This gear drives a servo's output and sees the hardest tooth load of the three idlers. From its lower face, height 0, where it rests on a more lightly loaded gear below, a fixed 1.5 mm steel pin runs up into a fixed boss. That boss is 3.2 mm across and comes down to 6.6; keep 0.2 mm of float under it. The output wheel has 27 teeth, module 0.6, 22.5 degrees, shift -0.19, is 11.25 mm away and spans -0.2 to 4.1. Its teeth are 0.08 thinner than that shift gives: 0.04 is the backlash, and 0.04 is for this gear's teeth to fill. The ratio is 2.7. On the opposite side a ten-tooth pinion (module 0.42, 22.5 degrees, shift +0.25, teeth 0.01 thicker than that gives), 9.45 mm away and spanning 4.1 to 8.0, drives this gear at 3.5 to 1 with 0.04 backlash. Stay below 8.5, and within 7.9 mm of the axis above the output wheel. Stall torque here is 0.173 N m, greased, up to 60 C. Quantity: 100,000 a year.

58 N on the lower teeth decides this gear: 173 N mm on a 3.0 mm pitch radius. Ten teeth of module 0.6 over 4.1 mm of mesh see 24 MPa, or about 38 with the form of a tooth shifted out by 0.45 modules. Acetal yields near 65 when cold, but at only 40 to 45 at 60 C. It holds there too, with as little as 5 % in hand at the full 38; a hot motor stalls at a fifth less, which makes it 31. Moulding suits the number needed.

The pinion is 4.6 mm long, which puts the 35-tooth wheel above it 0.5 mm clear of the output wheel that it overlaps. The wheel is 3.4 mm thick and 15.3 mm over its tips, inside the 7.9 mm radius allowed.

The fixed boss comes down lower than the wheel's top face. A well 4.0 mm across and 1.6 deep takes it in, and the well's floor at 6.4 leaves the 0.2 mm of float. The 1.55 mm bore is still 6.4 mm long. Both rows of teeth lie in one mould half, with the bore's core pin.

The part in CadQuery (millimetres):

```python
"""Third gear."""

from math import acos, asin, cos, hypot, pi, radians, sin, tan
import cadquery as cq

LEAD_IN = 0.3


class Mesh:
    def __init__(self, module, pinion, wheel, centres, shift, angle, tip, stout, backlash):
        self.module, self.pinion, self.wheel = module, pinion, wheel
        self.centres, self.shift, self.angle = centres, shift, angle
        self.tip, self.stout, self.backlash = tip, stout, backlash


MESH_3 = Mesh(0.42, 10, 35, 9.45, 0.25, 22.5, 1, 0.01, 0.04)
MESH_4 = Mesh(0.6, 10, 27, 11.25, 0.45, 22.5, 1, 0.04, 0.04)  # 58 N: 38 MPa, and 60 in the glass-filled wheel
PINION_FILLET, WHEEL_FILLET = 0.38, 0.5  # radii at the roots of the teeth, in modules
PINION_3_H, WHEEL_3_H, WELL_3_D, WELL_3_DEEP = 4.6, 3.4, 4.0, 1.6
PIN_D = 1.5
RUN = 0.05


def peg(d, z0, z1, angle, chamfered=0):
    """A round boss or core pin of diameter d at z0 that narrows toward z1. A chamfer flares its root."""
    way = 1 if z1 > z0 else -1
    root = [(d / 2 + chamfered, z0), (d / 2, z0 + way * chamfered)] if chamfered else [(d / 2, z0)]
    points = [(0, z0), *root, (d / 2 - abs(z1 - z0) * tan(radians(angle)), z1), (0, z1)]
    return cq.Workplane("XZ").polyline(points).close().revolve(360, (0, 0, 0), (0, 1, 0))


def involute(angle):
    return tan(angle) - angle


def teeth(mesh, count, shift, phase, tip, thinner, rounding):
    """The outline of an involute gear with a tooth centred on the angle phase (radians). Fillets run from the flanks into the root circle with no corner."""
    module, angle = mesh.module, radians(mesh.angle)
    pitch_r = module * count / 2
    base_r = pitch_r * cos(angle)
    root_r, tip_r = (pitch_r + module * (shift + height) for height in (-1.25, tip))
    thickness = module * (pi / 2 + 2 * shift * tan(angle)) - thinner
    half_tooth = thickness / 2 / pitch_r + involute(angle)

    # A fillet meets the flank at foot_r: below the base circle, where the flank is radial, or else on the involute
    fillet_r = rounding * module
    centre_r = root_r + fillet_r
    spread = asin(fillet_r / centre_r)
    foot_r = centre_r * cos(spread)
    if foot_r > base_r:
        lean = acos(base_r / centre_r)
        spread, foot_r = fillet_r / base_r - involute(lean), hypot(base_r, base_r * tan(lean) - fillet_r)
    start_r = base_r if base_r > foot_r + 0.02 else foot_r

    def point(r, side, turned):
        a = phase + turned + side * (half_tooth - involute(acos(min(base_r / r, 1))))
        return r * cos(a), r * sin(a)

    def root(side, turned):
        a = phase + turned + side * (half_tooth + spread)
        return root_r * cos(a), root_r * sin(a)

    flank = [start_r + share * (tip_r - start_r) for share in (0, 0.1, 0.3, 0.6, 1)]
    outline = cq.Workplane("XY").moveTo(*root(-1, 0))
    for i in range(count):
        turned = 2 * pi * i / count
        outline = outline.radiusArc(point(foot_r, -1, turned), fillet_r)
        if start_r > foot_r:
            outline = outline.lineTo(*point(start_r, -1, turned))
        outline = (
            outline.spline([point(r, -1, turned) for r in flank[1:]], includeCurrent=True)
            .radiusArc(point(tip_r, 1, turned), -tip_r)
            .spline([point(r, 1, turned) for r in flank[-2::-1]], includeCurrent=True)
        )
        if start_r > foot_r:
            outline = outline.lineTo(*point(foot_r, 1, turned))
        outline = outline.radiusArc(root(1, turned), fillet_r).radiusArc(root(-1, turned + 2 * pi / count), -root_r)
    return outline.close()


def pinion(mesh):
    return teeth(mesh, mesh.pinion, mesh.shift, 0, 1, -mesh.stout, PINION_FILLET)


def wheel(mesh, facing):
    """The wheel of a mesh, with a gap toward its pinion. All the backlash comes off the wheel."""
    angle, half = radians(mesh.angle), (mesh.pinion + mesh.wheel) / 2
    working = acos(mesh.module * half * cos(angle) / mesh.centres)
    shift = (involute(working) - involute(angle)) * half / tan(angle) - mesh.shift
    return teeth(mesh, mesh.wheel, shift, radians(facing) + pi / mesh.wheel, mesh.tip, mesh.stout + mesh.backlash, WHEEL_FILLET)


top = PINION_3_H + WHEEL_3_H
result = (
    pinion(MESH_4)
    .extrude(PINION_3_H)
    .union(wheel(MESH_3, 180).extrude(WHEEL_3_H).translate((0, 0, PINION_3_H)))
    .cut(peg(WELL_3_D, top, top - WELL_3_DEEP, 3))
    .cut(peg(PIN_D + RUN, 0, top, 0, LEAD_IN))
)
```
